The electronics housing of a demonstration car is open on one long side. Design the wall that closes it and lets the connectors through. Seen from inside, x runs from the middle and z up from the housing's lower edge.

- The housing face is 237 mm long and solid from z = 22 to 26 above the opening. M3 threads are at x = ±114, z = 6 and 19.
- At z = 12.6, on a board behind: five coaxial noses, 9 mm across with a barb 0.4 mm high and 2.4 mm wide, at x = −84 to −12, pitch 18; a network socket 16 mm wide and 13 mm high at x = 32, whose plug has a 13 x 10 mm boot; a supply socket at x = 58 for a 9.5 mm round plug.
- A rocker switch with a 21 x 15 mm rim and a 19 x 12.7 mm body goes at x = 95, z = 12. Its catches stand 2 mm behind the rim.

Indoor use; 10 a year.

The switch settles the thickness: its catches grip a 2 mm wall. So the panel is 2 mm 5052-H32, laser-cut flat and anodised black, 237 x 25 mm. At 25 mm high it laps 3 mm over the solid edge above the opening.

The sockets sit on the board, not on the panel, so every opening needs play for the board's position. The coaxial and supply holes are 11 mm. That leaves 1 mm round each nose, 0.45 mm at the barb's corners and 0.75 mm round the supply plug. Between neighbouring coaxial holes 7 mm of metal remains.

The network window is 15 x 13 mm: wide enough for the plug and its boot, yet narrower than the socket, whose side edges stay covered.

The switch cut-out is 19.4 x 13 mm, which the rim hides. It lies close to the end screws, so pressing the rocker hardly bends the panel. Four 3.4 mm holes take the M3 screws.

The part in build123d (millimetres):

```python
"""Socket panel. Seen from inside the unit; the brief's height z is y here, and z = 0 is the panel's outer face."""

from build123d import *

CLEAR = {2.2: 2.4, 2.5: 2.7, 3: 3.4, 4: 4.5, 5: 5.5}
THIN = 2
RJ45_WINDOW = (15, 13)
NOSE_D = 9
FINS = 27
FIN = 3
FIN_PITCH = 9
UNIT_LENGTH = (FINS - 1) * FIN_PITCH + FIN
END_WALL = 9
CARRIER_THICK = 1.6
CARRIER_AT = (-10, 10, 4.5)
RADAR_PORTS = [-74 + 18 * k for k in range(5)]  # along the carrier's edge
NETWORK_PORT, SUPPLY_PORT, PORT_UP = 42, 68, 6.5
SWITCH_AT, SWITCH_CUT = (95, 12), (19.4, 13)  # rocker switch 21 x 15
PANEL_HEIGHT = 25
WALL_X = (UNIT_LENGTH - END_WALL) / 2
PANEL_SCREWS = [(x, z) for x in (-WALL_X, WALL_X) for z in (6, 19)]
CARRIER_TOP = CARRIER_AT[2] + CARRIER_THICK
PORT_Z = CARRIER_TOP + PORT_UP
SOCKET_PLACES = [(CARRIER_AT[0] + x, PORT_Z) for x in RADAR_PORTS]

with BuildPart() as panel:
    with BuildSketch():
        RectangleRounded(UNIT_LENGTH, PANEL_HEIGHT, 1, align=(Align.CENTER, Align.MIN))
        with Locations(*PANEL_SCREWS):
            Circle(CLEAR[3] / 2, mode=Mode.SUBTRACT)
        with Locations(*SOCKET_PLACES, (CARRIER_AT[0] + SUPPLY_PORT, PORT_Z)):
            Circle(NOSE_D / 2 + 1, mode=Mode.SUBTRACT)
        with Locations((CARRIER_AT[0] + NETWORK_PORT, PORT_Z)):
            RectangleRounded(*RJ45_WINDOW, 1, mode=Mode.SUBTRACT)
        with Locations(SWITCH_AT):
            Rectangle(*SWITCH_CUT, mode=Mode.SUBTRACT)
    extrude(amount=THIN)

result = panel.part
```
